On each deck of an underwater vehicle three cables run side by side, two of 6 mm and one of 4.5 mm, 7 mm apart between centres. A guide must keep them in their lane while a foam float is lowered over them. Measured from the lane's middle and the deck's top, the float's channel is 46 mm wide and 36 mm high, and the deck has a 4.5 mm hole for an M4 screw 16 mm to each side. The cables already have fittings on their ends when they are laid, so they cannot be threaded through. The only loads are tugs by hand. It stays in sea water, and 200 a year are needed.

Since the cables are laid before the guide arrives, it is a bridge that is open underneath and is set down over them. Its opening is 22 mm wide and 8 mm high. The three cables take about 19 mm across and 6 mm in height, so they lie loose and are not pinched. The upper corners have a radius of 3.2 mm, which suits a 6 mm router cutter.

It is cut from 14 mm HDPE sheet, which does not corrode or chafe the cable jackets. Each leg is 10 mm wide and drilled right through at 4.5 mm, which leaves 2.75 mm on both sides of the hole. The whole guide is 42 mm wide and leaves 2 mm to each wall of the float's channel. At 14 mm high, it stays far below the channel's top, with its screw heads too.

CAD program (CadQuery, mm):

```python
"""Cable guide, drawn on its side: x = 0 is the lane's middle, y is up from the deck's top, and z runs along the cables from one face."""

import cadquery as cq

PLATE = 14  # thickness of the HDPE sheet, along the cables
GUIDE_WIDTH = 42
GUIDE_HEIGHT = 14
GUIDE_WAY = (22, 8)
GUIDE_SCREWS = 32
CLEAR = {2.5: 2.9, 3: 3.4, 4: 4.5, 5: 5.5, 6: 6.6}
SIDES = (1, -1)

way = (
    cq.Workplane("XY")
    .box(GUIDE_WAY[0], 2 * GUIDE_WAY[1], PLATE, centered=(True, True, False))
    .edges("|Z")
    .fillet(3.2)
)

drilled = (
    cq.Workplane("XZ", origin=(0, 0, PLATE / 2))
    .pushPoints([(s * GUIDE_SCREWS / 2, 0) for s in SIDES])
    .circle(CLEAR[4] / 2)
    .extrude(-GUIDE_HEIGHT)
)

guide = (
    cq.Workplane("XY")
    .box(GUIDE_WIDTH, GUIDE_HEIGHT, PLATE, centered=(True, False, False))
    .cut(way)
    .cut(drilled)
)

result = guide
```
